This worm drives a 90-tooth ring once in 90 turns and must hold it by friction when the motor is off; the ring's axis lies 352 mm from the worm's, and its throated teeth, cut for a right-handed worm and with 20 degree flanks, reach from 306.5 to 318 mm radius about a mean of 313. Measured from the worm's middle, each end carries a 60 mm bore bearing set from 140 to 203 mm and an 80 mm shaft seal from 128 to 138, the drive end also a 55 mm seal from 207 to 215 and a socket for an ISO 14 spline, 6 x 26 x 32, that starts at 220, and all of it must slide out through a 100 mm bore. It takes 1,000 N m from the motor, 92 kN of thrust turning and 338 kN at rest, runs in grease, and 1,500 are made a year.

Holding by friction asks for one start. The lead is then 21.9 mm, and at the throat the lead angle is 5.1 degrees, which locks above a friction of 0.084.

An hourglass thread wraps about four teeth instead of one or two. It grows from 88 mm across at the throat to 92 at its ends, still under the 100 mm bore. The core is 65 mm, so 338 kN gives 102 MPa before bending. Bending is the greater: the flanks also push the worm away with 338 x tan 20 = 123 kN, and the thrust acts 39 mm off the axis, so the bearing set that takes it carries 123/2 + 338 x 39/343 = 100 kN across the worm. Near the thread's end, 129.5 mm from that set's middle, this is 12.9 kN m on a core of 70.5 mm: 376 MPa, or about 460 with the thrust, against a yield of 650. The thread is 0.35 mm thin for play, its flanks fall away toward the ends, and the lead is 0.1% long to share the load.

The thrust leaves by a shoulder between the 80 mm seal land, less its 2 mm chamfer, and the 60 mm journal, where the bearing's own 1.5 mm corner does not touch: 338,000/1,419 = 238 MPa.

I turn it from quenched and tempered 42CrMo4, mill the thread and slot the spline. It is then nitrided for wear, the seats are ground and the flanks polished. The spline is 47 mm long, with a relief at its bottom where the slotting tool runs out.

CAD program (build123d, mm):

```python
"""Worm. Along Z, the socket at +Z. The groove is the path of a tooth that moves on one pitch a turn.."""

from math import asin, cos, pi, radians, sin
from build123d import *

EDGE = 1
TEETH = 90
CENTRES = 352
MEAN_R, PRESSURE, ADDENDUM, CLEARANCE, ROOT_CORNER = 313, 20, 5, 1.5, 3
CREST_R, FLOOR_R, TURNS = MEAN_R - ADDENDUM, MEAN_R + ADDENDUM + CLEARANCE, 7
BACKLASH = 0.35  # taken off the thread; the play is set at assembly by shifting the ring toward or away from the worm
EASE, EASE_FROM, EASE_AT = 1.2, 6, 10  # each flank falls away by so much between these angles from the throat, so that the thread's ends run free
STRETCH = 1.001  # the lead is so much longer than the wheel's pitch, so that the teeth share the rated load evenly
WORM_D, THREAD_END, WAIST_D, WAIST_AT = 92, 42, 74, 56
LAND_D, LAND_START, SHOULDER, LEAD_IN = 80, 122, 140, 2
JOURNAL_FIT, JOURNAL_END, NOSE_D, DRIVE_END = 0.02, 205, 55, 220
SPLINES, SOCKET, SPLINE_D, SPLINE_WIDTH, SPLINE_PLAY, MOUTH_D = 6, 26, 32, 6, 0.05, 33
SOCKET_DEPTH, SPLINE_LENGTH, RELIEF_D = 53, 47, 34
JOURNAL = 60
UP = (Align.CENTER, Align.CENTER, Align.MIN)


def turned(points):
    """An outline of (radius, z), revolved about Z."""
    with BuildPart() as body:
        with BuildSketch(Plane.XZ):
            with BuildLine():
                Polyline(*points, close=True)
            make_face()
        revolve(axis=Axis.Z)
    return body.part


def half_tooth(r):
    """Half the angle, in radians, that a tooth takes up at radius r on the worm's level, where its flanks are straight."""
    return pi / 2 / TEETH + asin(MEAN_R * sin(radians(PRESSURE)) / r) - radians(PRESSURE)


def groove_section(half_angle, mouth, floor, wider):
    """A groove on +X between two radii from the wheel's axis, so much wider on each side, with a rounded floor."""
    side = [(r * cos(half_angle(r)), r * sin(half_angle(r)) + wider) for r in (mouth, floor)]
    with BuildSketch() as section:
        Polygon(*side, *[(x, -y) for x, y in side[::-1]], align=None)
        fillet(section.vertices().sort_by_distance((floor, 0, 0))[:2], ROOT_CORNER)
    return section.face()


def worm_outline(stock=0):
    """(radius, z) from the socket's end to the far end; stock is left on the journals and the seals' lands."""
    def seat(d, start, end, lead_in):
        return [(d / 2 - lead_in, end), (d / 2 + stock, end - 2 * (lead_in + stock)), (d / 2 + stock, start)]
    half = [*seat(JOURNAL + JOURNAL_FIT, SHOULDER, JOURNAL_END, EDGE), *seat(LAND_D, LAND_START, SHOULDER, LEAD_IN),
            (LAND_D / 2 - EDGE, LAND_START - LEAD_IN), (WAIST_D / 2, WAIST_AT), (WORM_D / 2, THREAD_END)]
    return [*seat(NOSE_D, JOURNAL_END, DRIVE_END, LEAD_IN), *half, *[(r, -z) for r, z in half[::-1]]]


def spline_outline():
    """The corners of the socket's slots."""
    inner, outer, half = SOCKET / 2 - EDGE, (SPLINE_D + SPLINE_PLAY) / 2, (SPLINE_WIDTH + SPLINE_PLAY) / 2
    slot = (inner, -half), (outer, -half), (outer, half), (inner, half)
    return [tuple(Vector(corner).rotate(Axis.Z, k * 360 / SPLINES))[:2] for k in range(SPLINES) for corner in slot]


def tooth(turn):
    ease = EASE * (max(0, abs(turn) / TEETH - EASE_FROM) / (EASE_AT - EASE_FROM))**2
    section = groove_section(half_tooth, CREST_R - EDGE, FLOOR_R, BACKLASH / 2 + ease)
    return Rot(0, 0, turn - 90) * Location((CENTRES, 0, 0), (90, 0, 180 - STRETCH * turn / TEETH)) * section
with BuildPart() as worm:
    add(turned([(0, DRIVE_END), *worm_outline(), (0, -JOURNAL_END)]))
    Torus(CENTRES, CREST_R, mode=Mode.SUBTRACT)
    for start in range(-180 * TURNS, 180 * TURNS, 360):
        loft([tooth(turn) for turn in range(start, start + 361, 15)], mode=Mode.SUBTRACT)
    with Locations((0, 0, DRIVE_END)):
        CounterSinkHole((SOCKET + SPLINE_PLAY) / 2, MOUTH_D / 2, SOCKET_DEPTH, counter_sink_angle=60)
    with Locations((0, 0, DRIVE_END - SOCKET_DEPTH)):
        Cylinder(RELIEF_D / 2, SOCKET_DEPTH - SPLINE_LENGTH, align=UP, mode=Mode.SUBTRACT)
    with BuildSketch(Plane.XY.offset(DRIVE_END)):
        Polygon(*spline_outline(), align=None)
    extrude(amount=-SPLINE_LENGTH, mode=Mode.SUBTRACT)

result = worm.part
```
